Four of these isolate a 42 g model-aircraft servo from engine vibration, so 80,000 are needed a year. Each sits in a plastic mounting tab 2.2 mm thick, in a 5 mm round seat that opens to the tab's end through a slot 2.7 mm wide; the next seat is 7.6 mm away, and the case wall is 3.65 mm from the seat's centre. A brass eyelet goes in from below, with a tube 3.4 mm across that rises 4.5 mm above its flange, and the mounting screw clamps down to the top of that tube. A stalled 25 mm arm can push each one sideways with up to about 30 N, and oil may reach it.

NBR damps vibration and stands oil. It is compression moulded round a core pin and parted through its axis, since the groove would lock it in a mould that opened lengthwise.

The core is 5 mm across with a 3.1 mm bore. Pinched flat it is two walls of 0.95 mm, which pass the 2.7 mm slot. The 3.4 mm eyelet then stretches the bore and, being wider than the slot, locks the grommet in.

Square flanges of 6.8 mm leave 0.8 mm to the next grommet and 0.25 mm to the case.

The height sets the squeeze. Two 1.3 mm flanges and a 2.8 mm groove make 5.4 mm, and the screw stops at 4.5 mm. Of that 0.9 mm, the loose groove takes up 0.6 mm and the flanges 0.3 mm, or 12%: held firmly, but not crushed.

A mouth 3.7 mm across and 1.2 mm deep keeps rubber off the eyelet's upper rim.

The part in build123d (millimetres):

```python
"""Grommet."""

from build123d import *

TAB_SEAT_D = 5
GROMMET_W, GROMMET_FLANGE, GROMMET_GROOVE, GROMMET_R = 6.8, 1.3, 2.8, 1
GROMMET_BORE, GROMMET_MOUTH, GROMMET_MOUTH_DEPTH = 3.1, 3.7, 1.2  # the eyelet stretches the bore, and its rim stands free in the mouth
LOW = (Align.CENTER, Align.CENTER, Align.MIN)
HIGH = (Align.CENTER, Align.CENTER, Align.MAX)

with BuildPart() as grommet:
    with BuildSketch(Plane.XY, Plane.XY.offset(GROMMET_FLANGE + GROMMET_GROOVE)):
        RectangleRounded(GROMMET_W, GROMMET_W, GROMMET_R)
    extrude(amount=GROMMET_FLANGE)
    fillet(grommet.edges().filter_by(Plane.XY), 0.2)
    Cylinder(TAB_SEAT_D / 2, 2 * GROMMET_FLANGE + GROMMET_GROOVE, align=LOW)
    Hole(GROMMET_BORE / 2)
    with Locations((0, 0, 2 * GROMMET_FLANGE + GROMMET_GROOVE)):
        Cylinder(GROMMET_MOUTH / 2, GROMMET_MOUTH_DEPTH, align=HIGH, mode=Mode.SUBTRACT)
    fillet(grommet.faces().sort_by(Axis.Z)[-1].inner_wires()[0].edges(), 0.2)

result = grommet.part
```
